The back of our chromatograph has two openings for solvent selector valves that a lab may add later. Until then each must be closed against fingers and splashes of solvent.

Take as datum the point midway between the openings, on the panel's flat outer face. Each opening is 44 mm wide and 32 high, centred 34 above or below the datum. The panel offers one M3 thread for each, 60.5 above or below and 5 to the same side. Solvent fittings stand between the two places, centred 15 to each side of the datum and 8 proud of the panel, and fill 10.5 mm above and below the datum line. Nothing loads the part but a hand. We need 500 a year, and would like one pattern for both places.

A flat blank is enough, so it is laser cut from 2 mm aluminium 5052, tumbled to break the edges and powder coated. No tool is needed at 500 a year.

It is 64 mm square. Its inner edge lies 11 mm from the datum line, which leaves 0.5 to the fittings. It overlaps the opening by 7 mm there, by 10 at each side and by 25 at the outer end, where the 3.4 mm screw hole has metal all round it.

The hole is plain and both faces are alike, so the same plate turned over fits the other place. One screw holds it by friction against swivelling, and if a hand turns it, the fittings soon stop it. The nearer one stands 10 to the side of the screw, so the inner edge meets it within about 0.5 / 10 = 0.05 rad, or 3°. That edge has then moved 49.5 x 0.05 = 2.5 mm sideways, and the opening stays covered. I accept that for a cover without load.

The model, in CadQuery:

```python
"""Fitting plate, in the upper place: z is up and y points out of the panel.

The origin is in the middle of the plate's thickness, 1 mm outside the datum on the panel's face, so that half a turn about x gives the lower place.
"""

import cadquery as cq

CLEAR = {2.9: 3.4, 3: 3.4, 4: 4.5, 5: 5.5, 6: 6.6}
SHEET = 2
FITTING_PLATE = (64, 64)
FITTING_GAP = 11
FITTING_SCREW = (5, 60.5)


def rear_plate(x0, x1, z0, z1, y):
    return (
        cq.Workplane("XY")
        .box(x1 - x0, SHEET, z1 - z0)
        .edges("|Y")
        .fillet(1.5)
        .translate(((x0 + x1) / 2, y + SHEET / 2, (z0 + z1) / 2))
    )


def make_fitting_plate():
    width, height = FITTING_PLATE
    cover = rear_plate(-width / 2, width / 2, FITTING_GAP, FITTING_GAP + height, -SHEET / 2)
    screw = (
        cq.Workplane("XZ")
        .center(*FITTING_SCREW)
        .circle(CLEAR[3] / 2)
        .extrude(SHEET, both=True)
    )
    return cover.cut(screw)


result = make_fitting_plate()
```
